- Job: hold 96 liquid samples, 50 µL to 1 mL each, while magnetic rods in sleeves work in them. Single-use; 1,000,000 a year.
- Datum: centre of the standing face.
- Outside: 127.76 x 85.48 mm, 44.0 to 44.4 mm high; flange 2.41 mm high.
- Wells: 12 x 8 at 9 mm pitch, centred, at least 2 mL; A1 at (-49.5, +31.5), to be recognised at a glance.
- Sleeves from above: 5.5 mm across.
- Heating block from below: 110 x 74 mm, top at z = 12, round 8.4 mm pockets.
- Nest pegs through both long sides at x = ±55: 4 mm wide, 3 mm high.
- Film seals each well on 0.7 mm of land or more. Plates stack without touching 0.1 mm film.
- Loads: 1,850 N downward in a centrifuge; 70 N pinch on the long sides.
- Environment: -80 °C to 121 °C, buffers, alcohols.
- Tool: straight pull, no slides or valve gates.

Sleeves want a roomy well and the heater a round one, so each bore is 8.2 mm square above and runs through a funnel into a tube, 6.8 mm inside and 8.0 mm outside at its heel. That gives 2.27 mL and leaves 0.8 mm of land between mouths. A conical floor gathers the last drop.

Medical PP resists the liquids, and injection moulding suits a million a year. Every tall face has at least 0.5° of draft. Four gates enter under wall crossings, in 2 mm dimples where the drilled-off sprues leave no stub.

A 1.4 mm skirt carries the load to the flange, and 12 ribs on the long sides brace it against the pinch, with eight more on the ends. They are cut back to clear the heating block. Notches 5.4 mm wide pass the pegs, and a 6 mm cut corner marks A1.

A 0.9 mm recess underneath sits over the deck of the plate below. Well tips at z = 1.6 then hang 0.2 mm above its rim, clear of the film.

CAD program (FreeCAD, mm):

```python
"""Plate."""

import math

import FreeCAD as App
import Part
from FreeCAD import Vector

LENGTH, WIDTH, CORNER_R = 127.76, 85.48, 2  # footprint, ANSI/SLAS 1
FLANGE_H = 2.41  # short flange, ANSI/SLAS 3
COLUMNS, ROWS, PITCH = 12, 8, 9  # ANSI/SLAS 4: centred, so A1 is 14.38 and 11.24 from the edges
HEIGHT = 44.2
DRAFT, EDGE_R = 0.5, 0.3
SKIRT_L, SKIRT_W, SKIRT_R = 124, 81.8, 1.2  # at the base
KEY = 6  # cut corner at A1
RIM_H = 0.5  # the sealing rim stands proud of the deck
DECK_Z = HEIGHT - RIM_H
WALL, ROOM_R = 1.4, 0.8  # skirt and deck, and their inside corners
LEDGE_Z = 0.9  # stacking recess: its ledge and the rib feet stand on the deck below, with 0.4 of play a side
FILM_GAP = 0.2  # in a stack the well tips hang this far over the rim below, clear of a 0.1 film
TIP_Z = LEDGE_Z + RIM_H + FILM_GAP
NOTCH_X, NOTCH_W, NOTCH_H, NOTCH_R, NOTCH_DRAFT = 55, 5.4, 4, 0.6, 7
MOUTH, MOUTH_R = 8.2, 0.6  # square-edged, as all 0.8 of a shared wall is sealing land; corner radius
MARGIN, GRID_R = 0.5, 1  # the well block, beyond the outer pitch lines
GRID_L, GRID_W = COLUMNS * PITCH + 2 * MARGIN, ROWS * PITCH + 2 * MARGIN
TUBE_D, TUBE_WALL = 8, 0.6  # round lower well, for the heating block; one wall for floor, tube and funnel
DEPTH = HEIGHT - TIP_Z - TUBE_WALL
CONE_ANGLE, TIP_R, HEEL_R = 33, 0.8, 0.6  # V floor
FUNNEL_Z, FUNNEL_ANGLE = 13.2, 23  # the round bore opens into the square one
WEB_Z = 16  # underside of the shared walls
DIMPLE_D, DIMPLE_H = 2, 0.6  # gate marks, sunk into four wall crossings from below
RIB_PITCH = 2 * PITCH
RIB_T, RIB_FOOT, RIB_KNEE = 0.6, 1.2, 2  # thickness at the foot; width there and under the wells, which leaves 75 clear
KNEE_R = 2  # the rib arches over into the underside of the wells
SLOPE = math.tan(math.radians(DRAFT))
ORIGIN, Z = Vector(0, 0, 0), Vector(0, 0, 1)
WELLS = [Vector((i - (COLUMNS - 1) / 2) * PITCH, (j - (ROWS - 1) / 2) * PITCH, 0)
         for i in range(COLUMNS) for j in range(ROWS)]
GATES = [Vector(i * COLUMNS * PITCH / 4, j * ROWS * PITCH / 4, WEB_Z)
         for i in (-1, 1) for j in (-1, 1)]  # each amid a quarter of the wells


def edges_at(shape, z):
    """The edges centred at that height."""
    return [e for e in shape.Edges if abs(e.CenterOfMass.z - z) < 1e-4]


def rectangle(length, width):
    """The corners of a centred rectangle, counterclockwise."""
    x, y = length / 2, width / 2
    return [Vector(-x, -y, 0), Vector(x, -y, 0), Vector(x, y, 0), Vector(-x, y, 0)]


def drafted_prism(corners, radius, height):
    """A prism on a plan with rounded corners, which narrows upward."""
    up = Vector(0, 0, height)
    top_radius = radius - height * SLOPE
    normals = [(b - a).cross(Z).normalize() for a, b in zip(corners, corners[1:] + corners[:1])]
    rounds = []
    for corner, before, after in zip(corners, normals[-1:] + normals[:-1], normals):
        centre = corner - (before + after) * (radius / (1 + before.dot(after)))
        first = (centre + before * radius, centre + up + before * top_radius)
        last = (centre + after * radius, centre + up + after * top_radius)
        rounds.append((centre, first, last, math.degrees(before.getAngle(after))))
    faces = []
    for i, (centre, first, last, angle) in enumerate(rounds):
        following = rounds[(i + 1) % len(rounds)][1]
        faces += Part.makeLine(first[0], first[1]).revolve(centre, Z, angle).Faces
        faces.append(Part.Face(Part.makePolygon([last[0], following[0], following[1], last[1], last[0]])))
    edges = [e for f in faces for e in f.Edges]
    for z in (0, height):
        faces.append(Part.Face(Part.Wire([e for e in edges if abs(e.CenterOfMass.z - z) < 1e-4])))
    return Part.Solid(Part.Shell(faces))


def wedge(width, low_z, high_z, length):
    """A bar along x, of that width at its underside, which widens upward."""
    low = width / 2
    high = low + (high_z - low_z) * SLOPE
    x = -length / 2
    section = Part.makePolygon([Vector(x, -low, low_z), Vector(x, low, low_z), Vector(x, high, high_z),
                                Vector(x, -high, high_z), Vector(x, -low, low_z)])
    return Part.Face(section).extrude(Vector(length, 0, 0))


def hanging_prism(length, width, radius):
    """A rounded prism of that size at the rim, which narrows toward the base."""
    shrink = 2 * HEIGHT * SLOPE
    along = wedge(width - shrink, 0, HEIGHT, 2 * length)
    across = wedge(length - shrink, 0, HEIGHT, 2 * width).rotated(ORIGIN, Z, 90)
    prism = along.common(across)
    return prism.makeFillet(radius, edges_at(prism, HEIGHT / 2))


def turned_form(wall, top_z):
    """V floor, tube and funnel of a well: its inside, or its outside one wall further out."""
    r = TUBE_D / 2 - TUBE_WALL + wall
    tip_r, heel_r = TIP_R + wall, HEEL_R + wall
    cone = math.radians(CONE_ANGLE)
    tip_z = HEIGHT - DEPTH + TIP_R
    apex_z = tip_z - tip_r / math.cos(cone)
    heel_z = apex_z + r * math.tan(cone)
    neck_z = FUNNEL_Z - wall * math.tan(math.radians(FUNNEL_ANGLE / 2))
    neck_r = r + (neck_z - heel_z) * SLOPE
    top_r = neck_r + (top_z - neck_z) * math.tan(math.radians(FUNNEL_ANGLE))

    # rounded tip, from the axis to the V floor
    tip = [Vector(tip_r * math.sin(a), 0, tip_z - tip_r * math.cos(a)) for a in (0, cone / 2, cone)]

    # rounded heel, between the V floor and the tube
    heel, neck = Vector(r, 0, heel_z), Vector(neck_r, 0, neck_z)
    down = (Vector(0, 0, apex_z) - heel).normalize()
    up = (neck - heel).normalize()
    inward = (down + up).normalize()
    half = down.getAngle(up) / 2
    heel_start = heel + down * (heel_r / math.tan(half))
    heel_mid = heel + inward * (heel_r / math.sin(half) - heel_r)
    heel_end = heel + up * (heel_r / math.tan(half))

    section = Part.Wire([
        Part.Arc(tip[0], tip[1], tip[2]).toShape(),
        Part.makeLine(tip[2], heel_start),
        Part.Arc(heel_start, heel_mid, heel_end).toShape(),
        Part.makeLine(heel_end, neck),
        Part.makeLine(neck, Vector(top_r, 0, top_z)),
        Part.makeLine(Vector(top_r, 0, top_z), Vector(0, 0, top_z)),
        Part.makeLine(Vector(0, 0, top_z), tip[0]),
    ])
    return Part.Face(section).revolve(ORIGIN, Z, 360)


def well_bore():
    """The inside of one well: square above, round below."""
    return hanging_prism(MOUTH, MOUTH, MOUTH_R).common(turned_form(0, HEIGHT))


def well_block():
    """The outside of the wells: one block, with a separate tube under each well."""
    tube = turned_form(TUBE_WALL, WEB_Z)
    block = Part.makeBox(LENGTH, WIDTH, DECK_Z - WALL / 2 - WEB_Z, Vector(-LENGTH / 2, -WIDTH / 2, WEB_Z))
    block = block.multiFuse([tube.translated(p) for p in WELLS])
    return block.common(hanging_prism(GRID_L, GRID_W, GRID_R)).removeSplitter()


def skirt_outline(inset):
    """The skirt's plan at the base, with the corner at A1 cut off."""
    corners = rectangle(SKIRT_L - 2 * inset, SKIRT_W - 2 * inset)
    a1 = corners.pop()
    key = KEY - (2 - math.sqrt(2)) * inset
    return corners + [a1 + Vector(key, 0, 0), a1 - Vector(0, key, 0)]


def hollow():
    """All that is open from below: the stacking recess, the inside of the skirt, and the four notches."""
    # the foot begins right under the skirt's outer face
    foot = drafted_prism(rectangle(SKIRT_L, SKIRT_W), ROOM_R, LEDGE_Z)
    foot = foot.makeFillet(EDGE_R, edges_at(foot, LEDGE_Z))
    room = drafted_prism(skirt_outline(WALL), ROOM_R, DECK_Z - WALL)
    room = room.makeFillet(EDGE_R, edges_at(room, DECK_Z - WALL))

    low = NOTCH_W / 2
    high = low - NOTCH_H * math.tan(math.radians(NOTCH_DRAFT))
    section = Part.makePolygon([Vector(-low, -WIDTH, 0), Vector(low, -WIDTH, 0), Vector(high, -WIDTH, NOTCH_H),
                                Vector(-high, -WIDTH, NOTCH_H), Vector(-low, -WIDTH, 0)])
    notch = Part.Face(section).extrude(Vector(0, 2 * WIDTH, 0))
    notch = notch.makeFillet(NOTCH_R, [e for e in edges_at(notch, NOTCH_H) if abs(e.CenterOfMass.y) < 1e-4])
    notches = [notch.translated(Vector(x, 0, 0)) for x in (-NOTCH_X, NOTCH_X)]
    return room.multiFuse([foot] + notches).removeSplitter()


def rib(skirt, grid):
    """A web along x from the skirt to the wells, cut back below them for the heating block."""
    inside, outer, inner = skirt / 2 - WALL, (skirt - WALL) / 2, grid / 2 - KNEE_R
    top_z = DECK_Z - WALL / 2
    knee = inside - RIB_KNEE
    y = -2 * RIB_T
    side = Part.makePolygon([Vector(inside - RIB_FOOT, y, LEDGE_Z), Vector(outer, y, LEDGE_Z),
                             Vector(outer, y, top_z), Vector(inner, y, top_z),
                             Vector(inner, y, WEB_Z), Vector(knee, y, WEB_Z),
                             Vector(inside - RIB_FOOT, y, LEDGE_Z)])
    web = Part.Face(side).extrude(Vector(0, -2 * y, 0))
    web = web.makeFillet(KNEE_R, [e for e in edges_at(web, WEB_Z) if abs(e.CenterOfMass.x - knee) < 1e-4])
    return web.common(wedge(RIB_T, LEDGE_Z, top_z, 2 * skirt))


def plate_body():
    """The plate with its wells still solid."""
    flange = drafted_prism(rectangle(LENGTH, WIDTH), CORNER_R, FLANGE_H)
    skirt = drafted_prism(skirt_outline(0), SKIRT_R, DECK_Z)
    rim = drafted_prism(rectangle(GRID_L, GRID_W), GRID_R, RIM_H).translated(Vector(0, 0, DECK_Z))
    body = flange.multiFuse([skirt, rim]).removeSplitter()
    body = body.makeFillet(EDGE_R, edges_at(body, FLANGE_H) + edges_at(body, DECK_Z))
    body = body.cut(hollow())

    end_rib, side_rib = rib(SKIRT_L, GRID_L), rib(SKIRT_W, GRID_W)
    ribs = []
    for i in range(ROWS // 2):
        place = Vector(0, (i - (ROWS // 2 - 1) / 2) * RIB_PITCH, 0)
        ribs += [end_rib.rotated(ORIGIN, Z, angle).translated(place) for angle in (0, 180)]
    for i in range(COLUMNS // 2):
        place = Vector((i - (COLUMNS // 2 - 1) / 2) * RIB_PITCH, 0, 0)
        ribs += [side_rib.rotated(ORIGIN, Z, angle).translated(place) for angle in (90, -90)]
    return body.multiFuse(ribs + [well_block()]).removeSplitter()


bore = well_bore()
bores = [bore.translated(p) for p in WELLS]
dimples = [Part.makeCone(DIMPLE_D / 2, 0, DIMPLE_H, p) for p in GATES]

result = plate_body().cut(bores + dimples)
Part.show(result)
```
